The front end of a quadcopter's 225 g battery hangs in this holder, which also stops the pack from sliding forward. Measured forward from the hub's centre and down from the hub plate's underside, the 52 x 22 mm pack ends at 66 mm and lies from 6.5 to 28.5 mm down; it may swell by 1 mm in width and 2 mm in height. M3 nuts sit in the plate at 50 mm, 22 mm either side, and other screws stand 5 mm down at 48 mm, 30.4 mm either side, with 6.3 mm nuts. A support strip, 2 mm thick, 32 mm wide below and 30 mm above, ends at 52 mm, flush with the pack's underside. A screw at 47 mm on the centreline needs a 6 mm way for its 5.7 mm head and its 2 mm hexagon driver. Landings put 7 N on the holder; three are made yearly.

Three a year with an enclosed opening means printing, here in ABS. It is printed standing on its front face, so the battery's weight pulls along the layers and not across them.

The opening is 54 x 25 mm, which admits a swollen pack, inside walls about 2 mm thick. A front frame with a 49 x 19 mm window stops the pack by its edges. Above the pack the sides slope in to 26.8 mm from the centre, which clears the neighbouring nuts by just under 0.5 mm.

Two countersunk screws hold the flanges to the plate. Their 7 mm driver holes pass through the floor, so the screws are reached with the pack out. A 6 mm hole serves the centre screw.

The support strip slides 9 mm into a dovetail groove, with a 1.6 mm keel beneath it. A small ramp leads the pack from strip to floor. The front corners carry flared ears.

The part in build123d (millimetres):

```python
"""Battery nose, as it sits on the craft: forward is -Y from the hub's centre, z = 0 is the ground, and the hub plate's underside lies at z = 58.5."""

from build123d import *

ARM_Z = 71
M3_CLEAR = 3.4
M3_HEAD_ROOM = 6
SINK_D = 7
CLAMP_H = 22
PLATE_T = 1.5
PLATE_HALF = 55
LOWER_TOP = ARM_Z - CLAMP_H / 2
LOWER_Z = LOWER_TOP - PLATE_T
COVER_SCREW_AT = 47
COVER_KEY = 10                                  # sideways place of the rear one of four cover screws; this part meets only the front one, on the centreline
BATTERY_W, BATTERY_H, BATTERY_R, BATTERY_Z = 52, 22, 3, 30
BATTERY_L = 132
BATTERY_TOP = BATTERY_Z + BATTERY_H
HOLDER_WALL, HOLDER_OPEN, HOLDER_SHOULDER, HOLDER_START, EAR_OUT = 2, 17, 26.8, 43, 2
HOLDER_W, HOLDER_H = BATTERY_W + 2, BATTERY_H + 3   # takes a full or swollen pack; a foam pad above the pack and a strap round it take up the play
HOLDER_AXIS_Z, HOLDER_CEILING = BATTERY_Z + HOLDER_H / 2, BATTERY_Z + HOLDER_H
NOSE_WINDOW = (49, 19)
HOLDER_SCREW = (22, 50)
HOLDER_LEAD_IN = 0.8
SKID_L, SKID_W, SKID_T, SKID_BEVEL = 104, 32, 2, 1   # the support strip: carries the pack from a like holder at the rear to this one and shields its belly; its ends lie in dovetails
SKID_LAND, SKID_PLAY, SKID_RAMP, KEEL_T = 0.8, 0.2, 3, 1.6
SKID_Z = BATTERY_Z - SKID_T
UP = (Align.CENTER, Align.CENTER, Align.MIN)
COVER_SCREWS = [(0, -COVER_SCREW_AT), (COVER_SCREW_AT, 0), (COVER_KEY, COVER_SCREW_AT), (-COVER_SCREW_AT, 0)]


def skid_section(y, play=0):
    """The skid's dovetail, upright across the battery."""
    half = SKID_W / 2 + play
    edge = [(half, SKID_Z), (half, SKID_Z + SKID_LAND), (half - SKID_BEVEL, BATTERY_Z)]
    with BuildSketch(Plane.XZ.offset(-y), mode=Mode.PRIVATE) as section:
        Polygon(*edge, *[(-x, z) for x, z in reversed(edge)], align=None)
    return section.sketch


def battery_holder(length, mouth, cover_screw):
    """A stirrup that hangs from the lower plate's front rim; its shoulders pass inside the hub's clinch nuts. mouth: the face that the battery enters."""
    outer, low, groove_end = HOLDER_W / 2 + HOLDER_WALL, BATTERY_Z - HOLDER_WALL, -SKID_L / 2 - SKID_PLAY
    side = [(outer, low), (outer, BATTERY_TOP), (HOLDER_SHOULDER, HOLDER_CEILING + HOLDER_WALL), (HOLDER_SHOULDER, LOWER_Z)]
    with BuildPart(mode=Mode.PRIVATE) as holder:
        with BuildSketch(Plane.XZ.offset(HOLDER_START)) as section:
            Polygon(*side, *[(-x, z) for x, z in reversed(side)], align=None)
            fillet(section.vertices().group_by(Axis.Y)[0], BATTERY_R + HOLDER_WALL)
            with Locations((0, HOLDER_AXIS_Z)):
                RectangleRounded(HOLDER_W, HOLDER_H, BATTERY_R, mode=Mode.SUBTRACT)
            with Locations((0, LOWER_Z)):
                Rectangle(2 * HOLDER_OPEN, BATTERY_H, mode=Mode.SUBTRACT)
        extrude(amount=length)
        for depth, flare in ((0, HOLDER_LEAD_IN), (2 * HOLDER_LEAD_IN, 0)):
            with BuildSketch(mouth.offset(-depth)):
                RectangleRounded(HOLDER_W + 2 * flare, HOLDER_H + 2 * flare, BATTERY_R + flare)
        loft(ruled=True, mode=Mode.SUBTRACT)
        with BuildSketch(Plane.YZ):             # a keel under the skid's groove
            Polygon((-HOLDER_START, low), (groove_end - SKID_RAMP, low), (groove_end - 1, low - KEEL_T), (-HOLDER_START, low - KEEL_T), align=None)
        extrude(amount=SKID_W / 2 + HOLDER_WALL, both=True)
        extrude(skid_section(groove_end, SKID_PLAY), SKID_L / 2, dir=(0, 1, 0), mode=Mode.SUBTRACT)
        with BuildSketch(Plane.YZ):             # a ramp from the skid onto the floor
            Polygon((groove_end, BATTERY_Z), (groove_end - SKID_RAMP, BATTERY_Z), (groove_end, BATTERY_Z - HOLDER_LEAD_IN), align=None)
        extrude(amount=SKID_W / 2 - SKID_BEVEL, both=True, mode=Mode.SUBTRACT)
        with Locations((HOLDER_SCREW[0], -HOLDER_SCREW[1]), (-HOLDER_SCREW[0], -HOLDER_SCREW[1])):
            Hole(M3_CLEAR / 2)
            Cylinder(SINK_D / 2, HOLDER_CEILING, align=UP, mode=Mode.SUBTRACT)
            with Locations((0, 0, HOLDER_CEILING)):
                Cone(SINK_D / 2, M3_CLEAR / 2, (SINK_D - M3_CLEAR) / 2, align=UP, mode=Mode.SUBTRACT)
        with Locations(cover_screw):            # way for the driver to the cover screw
            Hole(M3_HEAD_ROOM / 2)
    return holder.part


front, outer = BATTERY_L / 2 + HOLDER_WALL, HOLDER_W / 2 + HOLDER_WALL
with BuildPart() as nose:
    add(battery_holder(front - HOLDER_START, Plane((0, -HOLDER_START, HOLDER_AXIS_Z), (1, 0, 0), (0, 1, 0)), COVER_SCREWS[0]))
    with BuildSketch(Plane.XZ.offset(front)):
        with Locations((0, HOLDER_AXIS_Z)):
            RectangleRounded(HOLDER_W, HOLDER_H, BATTERY_R)
        with Locations((0, BATTERY_Z + BATTERY_H / 2 + 1)):
            RectangleRounded(*NOSE_WINDOW, 2, mode=Mode.SUBTRACT)
    extrude(amount=-HOLDER_WALL)
    with BuildSketch(Plane.XZ.offset(front)):   # flared ears
        Polygon((outer - 1, BATTERY_TOP - 3), (outer, BATTERY_TOP - 3), (outer + EAR_OUT, HOLDER_CEILING), (outer, LOWER_Z), (HOLDER_SHOULDER - 1, LOWER_Z), align=None)
        mirror(about=Plane.YZ)
    extrude(amount=PLATE_HALF - front)

result = nose.part
```
